A white robot's skirt and the bumper below it are parted by a red line 10 mm high, all the way round. The part that shows this line also carries the skirt.

- Datum: the top of the base plate, with its centre midway between the drive wheels, x forward.
- Skirt: its underside is 10 mm up, an ellipse of 510 x 466 mm with an inward flange 26 mm wide.
- Six M6 bolts pass from plate to skirt, 17 mm inside its outline. They move outward with the skirt, by up to 1.6 mm, when damp air swells it.
- Four M8 studs stand 8 mm out of the plate at about (±33, ±214) and locate the part.
- Tyres: from 165 to 195 mm to each side, 82.5 mm fore and aft of the centre. They swing up to 3.5 mm forward.
- Load: about 450 N in all, downward.
- 150 a year; indoors, in sight of guests.

The line must be red for good, though mops and shoes will scrape it. Acrylic coloured right through needs no paint, and the laser leaves its edge clean. It also leaves stress in that edge, which a floor cleaner with alcohol can craze, so the ring is annealed after cutting: four hours at 80 °C, then cooled slowly. A 10 mm sheet is exactly the height of the gap, so a flat ring is the whole part.

Its outside stays 1.5 mm behind the skirt, which makes the line a groove. Inside it reaches 3 mm beyond the skirt's flange, so it supports all but the outer 1.5 mm of the skirt. Over that area 450 N presses with well under 0.1 MPa.

At the wheels the opening is notched out to 200 mm from the middle and 90 mm fore and aft. That leaves 5 mm beside the tyre and 4 mm ahead of it at full swing. The studs' holes are 9 mm, so the ring can lie 0.5 mm off centre. The bolt holes are 11 mm. In 9 mm holes the M6 bolts could move 1.5 mm at best and 1 mm at worst, but the skirt takes them 1.6 mm. The 11 mm holes give 2 mm at worst and leave 6.5 mm of ring inside them.

The model, in build123d:

```python
"""Groove ring. The red ring that lies at the bottom of the groove between skirt and bumper."""

import math
from build123d import *

SKIRT_A, SKIRT_B = 255, 233
FLANGE_W = 26
GROOVE_H, GROOVE_DEPTH = 10, 1.5
CLEAR = {3: 3.4, 4: 4.5, 5: 5.5, 6: 6.6, 8: 9}  # ISO 273 medium
WHEEL_NOTCH_R = 9
DRIVE_WINDOWS = [(-90, 90, 151, 200), (-84, 112, 151, 162), (-48, 46, 46, 170), (-26, 24, 20, 70)]  # x and y from and to: wheel, bracket, motor, brake
SIDE_FOOT_ANGLES = (82, 98)
SIDE_FOOT_IN = 17
SHELL_BOLT_ANGLES, SHELL_BOLT_IN, SHELL_BOLT_HOLE = range(30, 360, 60), 17, 11  # inward from the skirt's outline
DOWN = (Align.CENTER, Align.CENTER, Align.MAX)
SIDES = (1, -1)  # left, right
FAR = 600


def sin(degrees):
    return math.sin(math.radians(degrees))


def cos(degrees):
    return math.cos(math.radians(degrees))


def inside_skirt(angle, inward):
    """A point in plan, so far inside the skirt's outline."""
    p = Vector(SKIRT_A * cos(angle), SKIRT_B * sin(angle)) - Vector(cos(angle) / SKIRT_A, sin(angle) / SKIRT_B).normalized() * inward
    return p.X, p.Y


def places(frame, points, z=0, under=False):
    """Places at points of a frame, z above it; under turns them upside down."""
    frame = Location(frame) if isinstance(frame, Plane) else frame
    return [frame * Pos(x, y, z) * Rot(180 * under, 0, 0) for x, y in points]


SHELL_BOLTS = [inside_skirt(a, SHELL_BOLT_IN) for a in SHELL_BOLT_ANGLES]
SIDE_FEET = [inside_skirt(s * a, SIDE_FOOT_IN) for a in SIDE_FOOT_ANGLES for s in SIDES]


def holes(d, points, frame=Plane.XY, depth=None):
    """Holes along the frame's z in the piece under way: through all, or so deep below the frame."""
    with Locations(*places(frame, points)):
        Cylinder(d / 2, depth or 2 * FAR, align=DOWN if depth else (Align.CENTER,) * 3, mode=Mode.SUBTRACT)


def drive_windows(rows, corner):
    """The windows in which the drives swing, on both sides."""
    with BuildSketch(mode=Mode.PRIVATE) as windows:
        for x0, x1, y0, y1 in rows:
            with Locations(*[((x0 + x1) / 2, s * (y0 + y1) / 2) for s in SIDES]):
                RectangleRounded(x1 - x0, y1 - y0, corner)
    return windows.sketch


def floor_opening(inward):
    """The opening of the skirt's flange and of the ring under it."""
    with BuildSketch(mode=Mode.PRIVATE) as opening:
        Ellipse(SKIRT_A - inward, SKIRT_B - inward)
        add(drive_windows(DRIVE_WINDOWS[:1], WHEEL_NOTCH_R))
    return opening.sketch


with BuildPart() as ring:
    with BuildSketch():
        Ellipse(SKIRT_A - GROOVE_DEPTH, SKIRT_B - GROOVE_DEPTH)
        add(floor_opening(FLANGE_W + 3), mode=Mode.SUBTRACT)
    extrude(amount=GROOVE_H)
    holes(SHELL_BOLT_HOLE, SHELL_BOLTS)  # wide, since the bolts move out as the skirt swells
    holes(CLEAR[8], SIDE_FEET)

result = ring.part
```
